- When a rack carrier's plate is raised, fingers could reach the gears that turn it. This part keeps them out.
- Datum: turntable axis, top of the steel carriage z = 0, in mm.
- Pinion: axis at (0, 192.5), 60 across the tips, up to z = 36.
- Slewing ring: centred on the datum, 335 across the tips, teeth from z = 11.5 to 36.5. Its body is 312 across, from z = 4.5 up.
- Turning plate above: underside at z = 39.5. Bars under it come down to z = 29.5, beyond 248 from the axis.
- The carriage is 15 thick and offers a flat surface to x = ±70 at y = 190.
- Load: a push by hand. Grease is present.
- It comes off from above for greasing.
- 50 a year.

The guard is a thin wall round the pinion, cut open where the slewing ring enters. Its wall, foot and tongues would take several bent pieces or much milling. At 50 a year a mould does not pay, so it is sintered in PA12, which stands grease.

The wall is 4 mm thick and 37 high. It covers the teeth to their full height and stays 2.5 mm under the turning plate, so the plate closes the top. It runs 3 mm from the pinion's tips and from the ring's. Its outside reaches y = 229.5, clear of the bars.

Under the ring's teeth is a space 11.5 mm high. A plain round wall would leave it open on both sides, with the gears running together about 12 mm past the wall's end, where a fingertip reaches them. So a tongue 6 mm thick and 8.5 high runs in under the teeth from each side. It leaves 3 mm below the teeth and beside the ring's body. The widest slot left is the 4.5 mm under that body; the gears run together 18 mm behind the tongues, and ISO 13857 asks for 10 behind a slot of up to 6. A push of 100 N on a tongue's end, 11.3 mm out, bends it with 22 MPa, about half of what sintered PA12 bears.

The tongues cannot lift straight up past the teeth. With its screws out, the guard is first drawn 10 mm away from the ring, then lifted off; it goes on the same way in reverse. For this the wall's sides are parallel, 66 mm apart: a round wall would close to 46 and catch on the pinion.

The two outer edges beside the ring have a radius of 1 mm. The two inner ones, toward the pinion, are blunt, at 101°.

A foot 6 mm thick spreads to both sides, 110 long in all, with 5.5 mm holes at x = ±47 for two screws from above. It stays within the carriage's flat surface.

CAD program (CadQuery, mm):

```python
"""Pinion guard. Keeps fingers out of the turntable's mesh while the plate is raised."""

import cadquery as cq

CLEAR = {3: 3.4, 4: 4.5, 5: 5.5, 6: 6.6, 8: 9, 10: 11}


def pair(x, y):
    return [(x, y), (-x, y)]


TURN_MODULE, SLEW_TEETH, TURN_TEETH = 2.5, 132, 22
TURN_PINION_AT = (0, TURN_MODULE * (SLEW_TEETH + TURN_TEETH) / 2)
HOOD_GAP, HOOD_T, HOOD_H, HOOD_FOOT, HOOD_SCREWS = 3, 4, 37, 6, pair(47, 190)
HOOD_RUN = 40  # the sides run straight from the pinion's axis into the ring's room, so that the guard can be drawn out past the pinion
HOOD_AT = (0, TURN_PINION_AT[1] - HOOD_RUN / 2)
TONGUE_W, TONGUE_L, TONGUE_H, TONGUES = 6, 29, 8.5, pair(37, 170)  # close the space under the ring's teeth


def slot(at, run, width, height, angle=0):
    """An upright slot-shaped block, run long between the centres of its ends."""
    return cq.Workplane("XY").center(*at).slot2D(run + width, width, angle).extrude(height)


inside = TURN_MODULE * (TURN_TEETH + 2) / 2 + HOOD_GAP
ring_room = cq.Workplane("XY").circle(TURN_MODULE * (SLEW_TEETH + 2) / 2 + HOOD_GAP).extrude(HOOD_H)
tongues = cq.Workplane("XY").pushPoints(TONGUES).box(TONGUE_W, TONGUE_L, TONGUE_H, centered=(True, True, False))
screw_holes = cq.Workplane("XY").pushPoints(HOOD_SCREWS).circle(CLEAR[5] / 2).extrude(HOOD_FOOT)

result = (
    slot(HOOD_AT, HOOD_RUN, 2 * (inside + HOOD_T), HOOD_H, 90)
    .union(slot((0, HOOD_SCREWS[0][1]), 2 * HOOD_SCREWS[0][0], 16, HOOD_FOOT))
    .cut(slot(HOOD_AT, HOOD_RUN, 2 * inside, HOOD_H, 90))
    .cut(ring_room)
    .edges("|Z")
    .edges("<Y")
    .fillet(1)
    .union(tongues)
    .cut(screw_holes)
)
```
